- The grip by which one hand carries a 7.4 kg bench pump. The pump weighs 73 N; the bar must bear 83 N upward at mid-length.
- It rests on two hexagon standoffs, 8 mm across flats, with M5 threads 226 mm apart. Their tops are the height datum, 25 mm above the pump's cover; fingers go in that gap.
- A hollow plastic post encloses each end. The bar enters through a 23.5 × 7.6 mm rounded window, tilted 13°, about 12 mm inboard of the screw axis.
- Inside each post a 14 mm round boss presses down at height 3.3 mm, clamped by one M5 screw through post and bar.
- Each post's hollow ends 8 mm beyond the screw axis.
- Indoor use, wiped with water or alcohol.
- One per pump, 2,000 pumps a year.

With one section along its whole length, the bar suits a 6063-T6 extrusion, sawn to 236 mm. The section is 23 × 7 mm with round edges. It fits the tilted post windows with 0.25 mm at each side and leaves the full 25 mm for fingers. Three shallow grooves run along each face.

Each end is milled to a tongue 3.3 mm thick, so the post's boss clamps it straight onto the standoff. The step lies inside the post, and only the full section shows in the window.

The tongue is the weak place. If both ends are held rigidly, the moment there is 83 × 226 / 8 = 2,345 N mm. Beside the 5.5 mm screw hole, and under the grooves, about 15 × 2.7 mm remains: 2,345 / (15 × 2.7² / 6) = 129 MPa. That is below the 170 MPa or so at which 6063-T6 yields. The bar ends 5 mm past each screw axis, clear of the post's wall.

The part in CadQuery (millimetres):

```python
"""Handle bar.

z = 0 is the middle of the bar's thickness, 3.5 mm above the standoffs' tops.
bar_z and tongue_z are heights above the bench; only their difference shapes the bar.
y = 0 is the front end of the pump's body, 3 mm beyond the end of the bar.
"""

import cadquery as cq

length = 242
bar_w = 23
bar_h = 7
bar_z = 218.5
post_screw_y = 8
bar_end_y = 3
tongue_y = 17
tongue_z = 218.3


def across(y):
    """The plane across the pump at y, looking to the front, with x and z as its axes."""
    return cq.Workplane("XZ", origin=(0, y, 0))


post_screws = [(0, post_screw_y), (0, length - post_screw_y)]

grooves = (
    across(bar_end_y)
    .pushPoints([(x, side * bar_h / 2) for x in (-5.5, 0, 5.5) for side in (-1, 1)])
    .rect(3, 1.2)
    .extrude(2 * bar_end_y - length)
    .edges("|Y")
    .fillet(0.5)
)

tongues = (  # tongues for the post screws
    cq.Workplane("XY", origin=(0, 0, tongue_z - bar_z))
    .pushPoints([(0, y) for y in (0, length)])
    .rect(bar_w + 2, 2 * tongue_y)
    .extrude(bar_h)
)

screw_holes = cq.Workplane("XY").pushPoints(post_screws).circle(2.75).extrude(bar_h, both=True)

bar = (
    across(bar_end_y)
    .slot2D(bar_w, bar_h)
    .extrude(2 * bar_end_y - length)
    .cut(grooves)
    .cut(tongues)
    .cut(screw_holes)
)

result = bar
```
